- Covers the keg in a round countertop cooler and houses the gas regulator.
- Datum: cabinet axis, front −y, z up from the worktop. Cabinet radius 136, its top edge at z 315.5; cupboards at z 457.
- Hinge: 4 mm pin along x, y 143, z 316, through fixed lugs whose outer faces are at x ±25.8. The lid opens 100°, until its rear wall rests on these lugs, 14.5 mm up the wall from the pin. Worst load 17 N at the open lid's edge, 270 mm away.
- Inner liner: four 3.5 mm screws from below, (±93.5, ±54), seats at z 366; its edge, radius 132.5, lies at z 320 to 322.5.
- Gas cartridge holder: 30.4 mm across, axis z 387.5, y −11 to 86; regulator 32 mm square behind it, top z 404.
- Gas knob: 26 mm, y 104, top z 424.5; its 28.4 mm collar must stop under the lid at z 411.
- Tap neck: 24 mm across, z 316, through the front edge.
- Two steel trim bands, 41 mm high from z 321.5, inner radius 135.3, ends folded inward.
- 30,000 a year.

A deep, curved shell with many seats is a job for injection moulding, in ABS with 2.5 mm walls.

Its height follows what lies inside. The dome's crown, at z 408, leaves about 2.5 mm over the cartridge holder. A hump at the back rises to z 413.5, so that its inner face is at 411 and stops the knob's collar; the knob itself comes up through a 26.8 mm hole. Elsewhere the lid falls away to shoulders and an eave at z 371.

The open lid can put 17 N x 270 mm = 4.6 N·m on the hinge. The pin alone can't take that: the rear wall leans on the fixed lugs, 14.5 mm from the pin, so pin and lugs each push with about 320 N, half of it on each side. Two cheeks outside the lugs, 4 mm thick, run 50 mm up the rear wall and stiffen it beside the spots where the lugs press. The pin pulls each cheek with 160 N at its lower end, 25 mm from the middle of its root, which makes 160 / 200 + 4000 / 1667 = 3.2 MPa there; ABS bears about 40.

A 2.5 mm wall would be too weak here. Each lug presses on it at a point, 4 mm from the cheek, and a plate loaded so close to a stiff edge bends there with up to 160 / π = 51 N·mm per mm of width: 6 x 51 / 2.5² = 49 MPa. So the rear wall is thickened inside to 4 mm, past both cheeks to x ±32, which brings this down to 6 x 51 / 4² = 19 MPa. The thick part starts at z 324, 1.5 mm above the liner's edge, and runs up to the roof, so that it doesn't catch on the mould's core.

Four bosses inside take the liner's screws. The bands hook into four upright slots, formed by slides at front and rear; pins from both sides core the hinge holes. The rest draws upward, the outer wall with 0.75° of draft.

In these slots the bands' folded ends reach in to radius 131.3, over the liner's edge, which comes up 1 mm past their lower corners and couldn't seat under plain ends. The bands' designer is therefore asked for a notch in the lower corner of each folded end, 1.5 mm high and 2 mm deep from its tip. It clears the liner's edge by 0.5 mm in height and 0.8 mm in radius, and the rest of the end still stands on the slot's floor.

The model, in FreeCAD, which doesn't show the bands or their notched ends:

```python
"""Lid."""

import math
import FreeCAD as App
import Part
from FreeCAD import Vector

WALL = 2.5
DRAFT = 1
FRONT_Y, FRONT_R = -128, 500  # the gently bowed front
SEAM_Z, SEAM = 316, 1
SKIN_BEARING = 87.5
SKIN_HALF = 59.1
LID_Z, LID_R, LID_DRAFT = SEAM_Z + SEAM / 2, 135.3, 0.75
EAVE_Z, SHOULDER_Z, SHOULDER_R, HUMP_Z = 371, 402, 83, 413.5
DOME = [(-140, 76, 372.5, 26), (-100, 68, 390, 30), (-60, 64, 401, 34), (-20, 58, 407, 36), (20, 46, 408, 34), (52, 24, 404, 24)]  # y, half width, crown, half height
BAND_Z, BAND_H = 321.5, 41
HINGE_AT = (0, 143, SEAM_Z)
HINGE_PIN = 4
CHEEK_T = 4
CHEEK_X = 23.7
CHEEK_UP = 50
REST_W, REST_T, REST_Z = 64, 4, 324  # the thicker rear wall: its width, thickness and lower end, above the liner's edge
POST_R, POST_Z = 108, 366
POSTS = [(POST_R * math.sin(math.radians(a)), -POST_R * math.cos(math.radians(a))) for a in (60, 120, 240, 300)]
NECK_R = 12
GAS_AT = (0, 104, 387.5)
KNOB_D = 26

O, X, Z = Vector(0, 0, 0), Vector(1, 0, 0), Vector(0, 0, 1)


def peg(d, h, draft=DRAFT):
    """A round boss or hole that narrows from d over h; downward if h is negative."""
    tip = d / 2 - abs(h) * math.tan(math.radians(draft))
    way = Vector(0, 0, 1 if h > 0 else -1)
    # an upright peg has its seam at the front
    return Part.makeCone(d / 2, tip, abs(h), O, way).rotated(O, Z, -90)


def above(at, tilt):
    """The space above a plane through a point, tilted about x."""
    return Part.makeBox(800, 800, 800, Vector(-400, -400, 0)).rotated(O, X, tilt).translated(Vector(*at))


def block(at, width, depth, height, taper):
    """A block on a point, whose width narrows upward."""
    low, top = width / 2, width / 2 - height * math.tan(math.radians(taper))
    corners = [(-low, 0), (low, 0), (top, height), (-top, height), (-low, 0)]
    profile = Part.makePolygon([Vector(px, -depth / 2, pz) for px, pz in corners])
    return Part.Face(profile).extrude(Vector(0, depth, 0)).translated(Vector(*at))


def rounded(half, front, back, r, z):
    """A level rectangle with rounded corners."""
    arcs = [
        Part.makeCircle(r, Vector(cx, cy, z), Z, a, a + 90)
        for cx, cy, a in (
            (half - r, back - r, 0),
            (r - half, back - r, 90),
            (r - half, front + r, 180),
            (half - r, front + r, 270),
        )
    ]
    edges = []
    for i, arc in enumerate(arcs):
        edges += [Part.makeLine(arcs[i - 1].Vertexes[-1].Point, arc.Vertexes[0].Point), arc]
    return Part.Wire(edges)


def dome(inset):
    sections = [
        Part.Wire(
            Part.Ellipse(O, half - inset, high - 1.05 * inset)
            .toShape()
            .rotated(O, Z, 180)
            .rotated(O, X, 90)
            .translated(Vector(0, y - inset * (y == DOME[-1][0]), crown - high))
        )
        for y, half, crown, high in DOME
    ]
    return Part.makeLoft(sections, True, False, False, 8)


def lid_form(inset=0):
    """The lid as a solid, so far inside its skin: a blunt cone, scooped out round a dome, with a crest and a hump."""
    drop, low = 1.15 * inset, LID_Z - inset
    ellipses = [
        Part.Wire(Part.Ellipse(Vector(0, 0, rise), length, half).toShape().rotated(O, Z, 90))
        for rise, half, length in ((-16, 58, 90), (4, 97, 127), (40, 101, 131))
    ]
    scoop = (
        Part.makeLoft(ellipses, True, True)
        .rotated(O, X, 11.7)
        .translated(Vector(0, -22, 392.5 - drop))
        .common(above((0, -125, 370 - drop), 8.2))
    )
    crest = (
        dome(inset)
        .translated(Vector(0, 0, 3))
        .common(peg(2 * (29 - inset), 30, 3).translated(Vector(0, -121, EAVE_Z)))
        .common(above((0, -122.5 + inset, EAVE_Z), -100))
    )
    foot, top = [
        rounded(half - inset, front + inset, back - inset, 9 - inset, z)
        for z, front, back, half in ((EAVE_Z, -16, 125, 28), (HUMP_Z - inset, 38, 121.5, 23))
    ]
    hump = Part.makeLoft([foot, top], True, False, False, 8)
    hump_top = max(hump.Faces, key=lambda f: f.CenterOfMass.z)
    hump = hump.makeFillet(3 - inset, hump_top.Edges)

    lean = 10 * math.tan(math.radians(LID_DRAFT))
    outline = [
        (0, low),
        (LID_R + 0.3 - inset, low),
        (LID_R + 0.3 - inset, EAVE_Z - 0.6 - 0.55 * inset),
        (SHOULDER_R - 0.3 * inset, SHOULDER_Z - inset),
        (0, SHOULDER_Z - inset),
        (0, low),
    ]
    cone = Part.Face(Part.makePolygon([Vector(0, -r, z) for r, z in outline])).revolve(O, Z, 360)
    rims = [
        e for e in cone.Edges
        if isinstance(e.Curve, Part.Circle) and e.Curve.Center.z > low + 1
    ]
    side = peg(2 * (LID_R + lean - inset), 120, LID_DRAFT).translated(Vector(0, 0, LID_Z - 10))
    # the bowed front is turned to keep its seam at the far side
    bow = (
        peg(2 * (FRONT_R + lean - inset), 120, LID_DRAFT)
        .rotated(O, Z, 180)
        .translated(Vector(0, FRONT_Y + FRONT_R, LID_Z - 10))
    )
    return (
        cone.makeFillet(6 - inset, rims)
        .cut(scoop)
        .fuse(dome(inset))
        .fuse(crest)
        .fuse(hump)
        .common(side)
        .common(bow)
    )


def band_slots():
    """The four slots that the bands' folded ends hook into."""
    slots = []
    for bearing, way, shift in ((SKIN_BEARING - SKIN_HALF, -1, 3), (SKIN_BEARING + SKIN_HALF, 1, 3.4)):
        x, y = LID_R * math.sin(math.radians(bearing)), -LID_R * math.cos(math.radians(bearing))
        for side in (-1, 1):
            corner = Vector(side * (x - shift + 0.5) - 3.6 / 2, y + way * (4 - 9 / 2) - 9 / 2, BAND_Z - 0.2)
            slots.append(Part.makeBox(3.6, 9, BAND_H + 0.4, corner))
    return slots


y, z = HINGE_AT[1:]

cavity = lid_form(WALL)
for px, py in POSTS:
    cavity = cavity.cut(peg(7.8, -30).translated(Vector(px, py, POST_Z + 30)))

# the rear wall is thicker where the open lid leans on the hinge's lugs
lean = 10 * math.tan(math.radians(LID_DRAFT))
rest = block((0, LID_R, REST_Z), REST_W, 40, 60, -DRAFT).cut(
    peg(2 * (LID_R + lean - REST_T), 120, LID_DRAFT).translated(Vector(0, 0, LID_Z - 10))
)
cavity = cavity.cut(rest)
post_holes = [Part.makeCylinder(2.8 / 2, 14, Vector(px, py, POST_Z)) for px, py in POSTS]

# hinge cheeks
cheek_outline = [(131.2, LID_Z), (y + 4.2, LID_Z), (y + 4.2, z + 3.5), (131.2, z + CHEEK_UP), (131.2, LID_Z)]
cheek_form = (
    Part.Face(Part.makePolygon([Vector(-40, py, pz) for py, pz in cheek_outline]))
    .extrude(Vector(80, 0, 0))
    .fuse(Part.makeCylinder(5.5, 80, Vector(-40, y, z), X))
    .cut(Part.makeCylinder(HINGE_PIN / 2 + 0.1, 100, Vector(-50, y, z), X))
)
cheeks = [
    cheek_form.common(
        block((side * (CHEEK_X + CHEEK_T + 0.3), y, z - 6), CHEEK_T + 0.1, 40, CHEEK_UP + 9, 0.6)
    )
    for side in (-1, 1)
]

# the badge's recess in the crest
badge = (
    peg(42, 30, -3)
    .translated(Vector(0, -118, EAVE_Z))
    .common(above((0, -117, EAVE_Z), -85))
    .cut(dome(0).translated(Vector(0, 0, 2)))
)

neck = Part.makeCylinder(NECK_R + 0.2, 6, Vector(0, FRONT_Y + 5, SEAM_Z), Vector(0, -1, 0))
knob = Part.makeCylinder((KNOB_D + 0.8) / 2, 4, Vector(0, GAS_AT[1], HUMP_Z - 4))

lid = lid_form().cut(cavity).cut(post_holes)
for cheek in cheeks:
    lid = lid.fuse(cheek)
lid = lid.cut(badge).cut(neck).cut(knob).cut(band_slots()).removeSplitter()

result = lid
Part.show(result)
```
